This 1,829 mm trough carries optical patch cords overhead, 60 kg per metre spread over its floor, on brackets up to 900 mm apart; it needs 19,600 mm² of smooth cable space open at the top, and must stay within 310 mm width, 125 mm height and 7 kg. Measured from the bracket tops, it is held at any point along its length by DIN 603 M8 carriage bolts (head up to 20.65 x 4.88 mm, neck 7.42 to 8.58 mm square and up to 5.6 mm long) hanging through round holes 85 mm either side of the centre line, and couplers clamp to both sides 85 mm up with M8 T-bolts, head 16 x 16 x 5 mm. A snap-on cover needs 2.5 mm of catch on each rim, and 20,000 yellow, flame-retardant lengths a year are wanted, for indoor use at 0 to 50 °C and sawing to length on site.

Fixings that work anywhere along the length call for continuous slots, and so for one constant section: extruded rigid PVC, coloured throughout so that sawn ends stay yellow.

The floor spans 240 mm between walls and would tip them inward under the cords. Two 2 mm skins, 8 mm overall with 1.5 mm webs, are seven times as stiff as a solid 4 mm plate; a solid 8 mm floor would bring the mass to about 8.2 kg.

Round bracket holes can't hold a square neck, so the feet do. Their 9.3 mm mouths key it, and lips turned up to 6 mm keep its 5.6 mm length clear of the bracket.

Side pockets 18 mm wide stop the 16 mm T-bolt heads from turning. The 4 mm walls end in 7 mm beads, flush inside and 3 mm proud outside for the cover. With 89.5 mm of depth the cable space is about 21,700 mm², and the section measures 278 x 110 mm outside.

The part in CadQuery (millimetres):

```python
"""Channel."""

from math import cos, radians, sin, tan
import cadquery as cq

LENGTH = 1829
HEIGHT = 110            # from the feet to the top of the rims
FLOOR_WIDTH = 240       # between the walls, at the floor
LEAN = 2                # each wall leans outward, degrees
WALL = 4
CORNER_R = 10           # inside, between floor and wall
BEAD_R = 3.5            # rim bead: flush inside, a hook for a snap-on cover outside
FLOOR = 8               # over both skins
SKIN = 2
WEB = 1.5               # between the cells
MIDDLE_CELLS = 6        # between the feet; one more lies over each foot and in each corner
CELLS_WIDTH = 236       # over all cells, which end in the corners
CELL_R = 1
RAIL_HEIGHT = 12.5
RIB = 3                 # ribs and lips
SIDE_RAIL_Z = 85
SIDE_MOUTH = 9          # guides the plain shank of the M8 T-bolt that comes with the maker's couplers
SIDE_POCKET = 18        # keys that bolt's head, 16 x 16 x 5
FOOT_PITCH = 170
FOOT_MOUTH = 9.3        # keys the square neck of a bracket's M8 carriage bolt, DIN 603, 7.42 to 8.58
FOOT_POCKET = 29        # takes that bolt's round head, 20.65 x 4.88 at most
SEAT_HEIGHT = 6         # the foot's lips turn up under that head, higher than the neck is long (5.6)
SEAT_SPAN = 18          # across both upturned lips
RAIL_R = 2              # outside of the ribs, and under the beads
POCKET_R = 1            # corners of the pockets
LIP_R = 0.5             # edges of the lips, small so that a bolt's head has a wide seat
FLOOR_Z = RAIL_HEIGHT + FLOOR
OUTER_R = CORNER_R + WALL
BEAD_Z = HEIGHT - BEAD_R * (1 - sin(radians(LEAN)))  # where the bead meets the wall's inner face
END = cq.Plane.YZ(origin=(-LENGTH / 2, 0, 0))  # sections are drawn here and extruded over the length


def on_wall(z):
    """A place on the inner face of the far wall at height z: y points outward, z up the wall."""
    y = FLOOR_WIDTH / 2 + (z - FLOOR_Z) * tan(radians(LEAN))
    return cq.Location((0, y, z), (1, 0, 0), -LEAN)


def within(reach):
    """A filter for edges that lie less than reach from the middle."""
    return lambda edge: abs(edge.Center().y) < reach


def half_trough(depth, bottom, radius):
    """Half of a filled U that stands at the height bottom, and whose side lies depth deep in the wall."""
    corner, top = (
        (on_wall(z).toTuple()[0][1] + depth / cos(radians(LEAN)), z) for z in (bottom, BEAD_Z)
    )
    return (
        cq.Workplane(END)
        .polyline([(0, bottom), corner, top, (0, BEAD_Z)])
        .close()
        .extrude(LENGTH)
        .faces("<Z")
        .edges(">Y")
        .fillet(radius)
    )


def floor_cells():
    """The cells in half of the floor. A web stands on each rib of the foot."""
    inner_rib, outer_rib = ((FOOT_PITCH + side * (FOOT_POCKET + RIB)) / 2 for side in (-1, 1))
    span = cq.Workplane(END).rect(CELLS_WIDTH, 2 * HEIGHT).extrude(LENGTH)
    webs = (
        cq.Workplane(END)
        .rarray(2 * inner_rib / MIDDLE_CELLS, 1, MIDDLE_CELLS + 1, 1)
        .rect(WEB, 2 * HEIGHT)
        .pushPoints([(outer_rib, 0)])
        .rect(WEB, 2 * HEIGHT)
        .extrude(LENGTH)
    )
    return (
        half_trough(WALL - SKIN, RAIL_HEIGHT + SKIN, OUTER_R - SKIN)
        .intersect(span)
        .cut(half_trough(SKIN, FLOOR_Z - SKIN, CORNER_R + SKIN))
        .cut(webs)
        .faces("|Y")
        .edges("|X")
        .fillet(CELL_R)
    )


def slotted_rail(pocket, mouth, upturned=False):
    """Two ribs whose lips turn toward each other, on a strip of the wall below z = 0."""
    width = pocket + 2 * RIB
    rail = (
        cq.Workplane(END)
        .moveTo(0, RAIL_HEIGHT / 2)
        .rect(width, RAIL_HEIGHT)
        .extrude(LENGTH)
        .moveTo(0, -WALL / 2)
        .rect(width + 2 * RIB, WALL)
        .extrude(LENGTH)
        .edges("|X")
        .filter(within(width / 2 + LIP_R))
        .fillet(RAIL_R)
    )
    rail = (
        rail.moveTo(0, (RAIL_HEIGHT - RIB) / 2)
        .rect(pocket, RAIL_HEIGHT - RIB)
        .cutBlind(LENGTH)
        .edges("|X")
        .filter(within(pocket / 2 + LIP_R))
        .fillet(POCKET_R)
    )
    if upturned:
        rail = (
            rail.moveTo(0, RAIL_HEIGHT - SEAT_HEIGHT / 2)
            .rect(SEAT_SPAN, SEAT_HEIGHT)
            .extrude(LENGTH)
        )
        rail = rail.edges("|X").filter(within(SEAT_SPAN / 2 + LIP_R)).edges(">Z").fillet(POCKET_R)
        rail = rail.edges("|X").filter(within(SEAT_SPAN / 2 + LIP_R)).edges("<Z").fillet(LIP_R)
    return (
        rail.moveTo(0, RAIL_HEIGHT)
        .rect(mouth, 2 * (RAIL_HEIGHT - RIB))
        .cutBlind(LENGTH)
        .edges("|X")
        .filter(within(mouth / 2 + LIP_R))
        .fillet(LIP_R)
    )


side_rail = slotted_rail(SIDE_POCKET, SIDE_MOUTH)
foot_rail = slotted_rail(FOOT_POCKET, FOOT_MOUTH, upturned=True)
rim = on_wall(BEAD_Z)

# Half of the floor, and one wall
channel = half_trough(WALL, RAIL_HEIGHT, OUTER_R).cut(half_trough(0, FLOOR_Z, CORNER_R))

# Rim bead, blended into the outside of the wall
bead = (
    cq.Workplane(END)
    .moveTo(0, 0)
    .threePointArc((2 * BEAD_R, 0), (BEAD_R, -BEAD_R))
    .lineTo(0, -BEAD_R)
    .close()
    .extrude(LENGTH)
)
under_bead = (rim * cq.Location((0, WALL, -BEAD_R))).toTuple()[0]
channel = (
    channel.union(bead.val().moved(rim))
    .edges(cq.selectors.NearestToPointSelector(under_bead))
    .fillet(RAIL_R)
)

# Rail for couplers and cable exits
side_place = on_wall(SIDE_RAIL_Z) * cq.Location((0, WALL, 0), (1, 0, 0), -90)
channel = channel.union(side_rail.val().moved(side_place))

# Rail that stands on the brackets
foot_place = cq.Location((0, FOOT_PITCH / 2, RAIL_HEIGHT), (1, 0, 0), 180)
channel = channel.union(foot_rail.val().moved(foot_place))

channel = channel.cut(floor_cells()).mirror("XZ", union=True)

result = channel
```
